Inside a shielded jack, a small circuit board has to be joined to the metal shield, which is folded shut last and can't be soldered from inside. Design the piece that does it, one per jack, 2,000,000 a year.

From the jack's front (x), its middle (y) and its top (z): the board lies at z 2.8–3.6 and has a plated 0.6 hole at x 19.15, y 5.7. The shield's rear wall has its inner face at x 21.1, and may sit up to 0.15 further forward while it is being latched. A plastic block gives a backing face at x 18.95, and leaves the corner behind it free over y 5.15–6.8, up to z 11.3. Keep at least 1 N on the wall for the jack's life at 0–70 C. Only noise current flows. The tail is soldered from the board's far side.

A pressed contact is the only joint that the closing wall can make by itself, so this is a hairpin spring. The gap is just 2.1 mm, but there is height to spare, and the spring uses it: one leg stands against the plastic, folds over at z 10.7, and the other comes down leaning 4 degrees towards the wall.

It touches at about z 5.3, where a bend turns the tip back inwards, so that the wall can't catch on it.

In phosphor bronze 1 wide and 0.3 thick, an estimated 1.3 N gives 1.3 × 5.2 / (1 × 0.3² / 6), about 450 MPa at the fold. The multi-slide leaves it 7.5 degrees further open than it sits, which provides that force.

The tail narrows to 0.4, or 0.5 across its corners, for the 0.6 hole. The full width above it forms shoulders that stand on the board. It is tinned for soldering.

The model, in FreeCAD:

```python
"""Ground link, bent as it sits in the jack. x and z are the jack's; y counts from the link's own middle, which lies at the jack's y 5.7."""

from math import cos, radians, sin, tan

import FreeCAD as App
import Part
from FreeCAD import Vector

LENGTH = 21.3
SNUG = 0.02
FLOOR = 2.8
SHEET = 0.2
BOARD_T = 0.8
BOARD_TOP = FLOOR + BOARD_T
THROUGH_END = 2.2
LEAF_W = 1
LEAF_T = 0.3
LEAF_R = 0.6
LEAF_TAIL_W = 0.4
LEAF_LEAN = 4
LEAF_BACK, LEAF_TOP, LEAF_TIP = 19, 10.7, (20.6, 4.3)
LEAF_AT = (LEAF_BACK + LEAF_T / 2, 5.7)

LEAF_APEX = (LEAF_AT[0], LEAF_TOP - LEAF_R - LEAF_T + (LEAF_R + LEAF_T / 2) / tan(radians(LEAF_LEAN / 2)))
CREST_X = LENGTH - SHEET - LEAF_T / 2 + SNUG
CREST = Vector(CREST_X, 0, LEAF_APEX[1] - (CREST_X - LEAF_AT[0]) / tan(radians(LEAF_LEAN)))
TIP = Vector(LEAF_TIP[0], 0, LEAF_TIP[1])

# Outward normals of the three straight runs: back, front and tip
MID_R = LEAF_R + LEAF_T / 2
N_BACK = Vector(-1, 0, 0)
N_FRONT = Vector(cos(radians(LEAF_LEAN)), 0, sin(radians(LEAF_LEAN)))
run = (TIP - CREST).normalize()
N_TIP = Vector(-run.z, 0, run.x)

# Centres of the two bends
TOP_BEND = Vector(LEAF_AT[0] + MID_R, 0, LEAF_TOP - LEAF_R - LEAF_T)
CREST_BEND = CREST - (N_FRONT + N_TIP) * (MID_R / (1 + N_FRONT.dot(N_TIP)))


def side(r):
    """The corners and arc points of one side of the strip, with bends of radius r."""
    return [
        Vector(TOP_BEND.x - r, 0, THROUGH_END),
        TOP_BEND + N_BACK * r,
        TOP_BEND + (N_BACK + N_FRONT).normalize() * r,
        TOP_BEND + N_FRONT * r,
        CREST_BEND + N_FRONT * r,
        CREST_BEND + (N_FRONT + N_TIP).normalize() * r,
        CREST_BEND + N_TIP * r,
        TIP + N_TIP * (r - MID_R),
    ]


outer = side(LEAF_R + LEAF_T)
inner = side(LEAF_R)[::-1]

edges = []
for points, end in ((outer, inner[0]), (inner, outer[0])):
    edges += [
        Part.LineSegment(points[0], points[1]).toShape(),
        Part.Arc(points[1], points[2], points[3]).toShape(),
        Part.LineSegment(points[3], points[4]).toShape(),
        Part.Arc(points[4], points[5], points[6]).toShape(),
        Part.LineSegment(points[6], points[7]).toShape(),
        Part.LineSegment(points[7], end).toShape(),
    ]

profile = Part.Face(Part.Wire(edges))
link = profile.extrude(Vector(0, LEAF_W, 0)).translated(Vector(0, -LEAF_W / 2, 0))

# Narrow tail through the board
shoulders = [
    Part.makeBox(2 * LEAF_T, LEAF_W, BOARD_TOP - THROUGH_END, Vector(LEAF_AT[0] - LEAF_T, y, THROUGH_END))
    for y in (-LEAF_TAIL_W / 2 - LEAF_W, LEAF_TAIL_W / 2)
]

result = link.cut(shoulders)
Part.show(result)
```
